- Job: one of a pair that passes an air cylinder's push to the two parallel bars of a lifting arm.
- Datum: the lower bar's pin. The upper bar's pin is 200 mm above it, the cylinder's cross shaft 145 mm below.
- Both bar pins sit in pressed bushes, 30 mm outside.
- The cross shaft turns in a spherical bearing whose outer ring is 47 mm across and 18 wide, centred on the plate.
- The plates' inner faces are 160 mm apart.
- Load on each plate: 2.9 kN upward at the shaft, and 0.32 kN sideways in the plate's plane. A safety rod hung outside one plate can carry 10 kN instead, which puts 12.4 kN on that plate.
- Room: the column's cover comes within 134 mm behind the pin line; the cylinder's top comes within 100 mm under the shaft.
- 100 a year.

What matters most here is that three holes stand at exact distances; the stresses are small. The outline is laser-cut from 10 mm S235, and the three seats are then bored in one set-up, so that both plates of a pair agree.

The weakest section is beside the bearing: 106 wide less the 47 hole leaves 59 x 10 mm, and 12.4 kN gives 21 MPa. The seat's pressure is 12.4 kN / (47 x 10), or 26 MPa, so 10 mm of the 18 mm ring is enough to hold it. The seat is bored 0.03 under 47 for a press fit.

The outline runs in straight tangents round three circles, of radius 48 at the top, 69 in the middle and 53 at the bottom. It keeps 65 mm from the cover and 47 from the cylinder. Paint is masked at the seats.

The part in CadQuery (millimetres):

```python
"""Link plate."""

import math
import cadquery as cq


def sin(degrees):
    return math.sin(math.radians(degrees))


def cos(degrees):
    return math.cos(math.radians(degrees))


SEAT_FIT = 0.03
PLATE_T = 10
BAR_GAP = 200
PIVOT_HOLE = 30
LINK_DROP, LINK_RADII = 145, (48, 69, 53)
CROSS_BEARING = (30, 47, 22)
CROSS_SEAT = CROSS_BEARING[1] - SEAT_FIT


def belt(first, second):
    """The ends of the right-hand line drawn tight against two circles (y, radius) on the y axis, the first one below."""
    (y0, r0), (y1, r1) = first, second
    lean = math.degrees(math.asin((r0 - r1) / (y1 - y0)))
    return [(r * cos(lean), y + r * sin(lean)) for y, r in (first, second)]


def across(point):
    """The point mirrored in the y axis."""
    return (-point[0], point[1])


top, middle, bottom = LINK_RADII
upper_low, upper_high = belt((0, middle), (BAR_GAP, top))
lower_low, lower_high = belt((-LINK_DROP, bottom), (0, middle))

result = (
    cq.Workplane("XY")
    .moveTo(*lower_low)
    .lineTo(*lower_high)
    .threePointArc((middle, 0), upper_low)
    .lineTo(*upper_high)
    .threePointArc((0, BAR_GAP + top), across(upper_high))
    .lineTo(*across(upper_low))
    .threePointArc((-middle, 0), across(lower_high))
    .lineTo(*across(lower_low))
    .threePointArc((0, -LINK_DROP - bottom), lower_low)
    .close()
    .pushPoints([(0, 0), (0, BAR_GAP)])
    .circle(PIVOT_HOLE / 2)
    .pushPoints([(0, -LINK_DROP)])
    .circle(CROSS_SEAT / 2)
    .extrude(PLATE_T)
)
```
